Please design the terminal where a battery lead meets its fuse in a drone's power bus.

The fuse is a flat tinned strip 10 mm wide with two M5 holes 30 mm apart. Midway between them sits its body, 14 mm long, 12 mm wide and 8 mm thick, which reaches 3.5 mm below the strip. Its other end is screwed to a bar whose top is 8 mm above a 3 mm insulating sheet, and the strip must lie flat. A tinned ring terminal goes on top of the fuse, under an M5 x 10 screw tightened to 4 N m. Fuse, ring and washer are 4 mm thick together.

The opposite pole runs on the sheet's far face, so at least 1.5 mm of the sheet must stay whole under the terminal. A second insulating sheet, 3 mm thick, lies on the first. Both will be cut to suit you. Terminals stand side by side at 14 mm pitch. The peak current is 113 A. We use 240 a year.

The screw's 4 N m would spin a plain block on a thin sheet, and nothing may pass through that sheet to hold it. So the terminal gets a long foot, 9.8 x 29.8 mm and 1.5 mm thick, that sinks into a blind seat in the lower sheet. The upper sheet fits round the block and keeps the foot down. On the foot's straight sides the torque makes a peak pressure of 4,000 / (2/3 x 1.5 x 12.8²) = 24 MPa.

Above the foot the block rises 8 mm, level with the bar, so the fuse lies flat. It measures 9.8 x 11.8 mm, which leaves 4.2 mm to the next terminal and 2.1 mm to the fuse's body. The ring lies straight on the fuse, so the current need not pass through the block.

The thread runs right through, 9.5 mm, and the screw uses 6 mm of it. Brass cuts cleanly and holds a thread, and it is milled upright from bar. Tin plating suits the tinned fuse that lies on it. Corners have a 2.1 mm radius, which a small cutter can also make in the sheets.

The part in CadQuery (millimetres):

```python
"""Fuse post. The terminal between a pack's lead and its fuse; its foot hangs below z = 0."""

import cadquery as cq

BUS_T = 8
FUSE_POST, FUSE_FOOT, FUSE_POST_CORNER, FUSE_POST_PLAY = (10, 12), (10, 30, 1.5), 2.1, 0.2  # a post's window in the upper sheet, and the seat of its foot, which takes the screw's 4 N m

post = (
    cq.Workplane("XY")
    .rect(FUSE_POST[0] - FUSE_POST_PLAY, FUSE_POST[1] - FUSE_POST_PLAY)
    .extrude(BUS_T)
    .edges("|Z")
    .fillet(FUSE_POST_CORNER)
)
foot = (
    cq.Workplane("XY")
    .rect(FUSE_FOOT[0] - FUSE_POST_PLAY, FUSE_FOOT[1] - FUSE_POST_PLAY)
    .extrude(-FUSE_FOOT[2])
    .edges("|Z")
    .fillet(FUSE_POST_CORNER)
)
terminal = post.union(foot).faces(">Z").workplane(origin=(0, 0, BUS_T)).hole(5)

result = terminal
```
